- Job: stands at the back of a welding machine's table, carrying the plate that guides the torch lead down behind the bench, and the shielding-gas valve.
- Datum: the post's axis at the table's top. The table's rear edge is 55 mm behind it.
- Guide plate: its underside lies 340 up; its eye is centred 60 left and 95 behind.
- Gas valve: on the front, two M4 screws 30 right of the axis, at heights 99 and 159.
- Load: if the lead snags in the eye, a slide can pull sideways with 2250 N before it stalls.
- Welding spatter and dust.
- 60 a year.

The snag load sets the strength, and the valve sets the width. Its screws lie 30 off the axis, so a 50 mm tube has no face there. A 90 mm square S235 tube with a 2.5 wall has a flat reaching 41 from the axis.

At the foot, 2250 N × 340 mm on a section modulus of about 24,800 mm³ gives 31 MPa, so the wall needs no more. The rear face stays 10 inside the table's edge.

The tube is sawn square to 340, so the guide plate can close its top. A 2.5 wall would hold fewer than four turns of an M4 thread. The two holes are therefore drilled 6.1 for rivet nuts, through the front wall only.

The part in CadQuery (millimetres):

```python
"""Lead post."""

import cadquery as cq

RIVET_NUT_D = {4: 6.1, 6: 9.1}
TUBE_WALL = 2.5
TUBE_R = 4
FRAME_Z = 895
TABLE_T = 6
TABLE_Z = FRAME_Z + TABLE_T
POST = 90
POST_H = 340
POST_X = 770
GAS_VALVE_X, GAS_VALVE_Z, GAS_VALVE_PITCH = 800, 1030, 60

GAS_VALVE_SCREWS = [(0, -GAS_VALVE_PITCH / 2), (0, GAS_VALVE_PITCH / 2)]


def tube(length, side):
    bore = side - 2 * TUBE_WALL
    outer = cq.Workplane("XY").rect(side, side).extrude(length).edges("|Z").fillet(TUBE_R)
    inner = cq.Workplane("XY").rect(bore, bore).extrude(length).edges("|Z").fillet(TUBE_R - TUBE_WALL)
    return outer.cut(inner)


result = (
    tube(POST_H, POST)
    .copyWorkplane(cq.Workplane("XZ", origin=(0, -POST / 2, 0)))
    .pushPoints([(GAS_VALVE_X - POST_X, GAS_VALVE_Z - TABLE_Z + z) for _, z in GAS_VALVE_SCREWS])
    .circle(RIVET_NUT_D[4] / 2)
    .cutBlind(-TUBE_WALL)
)
```
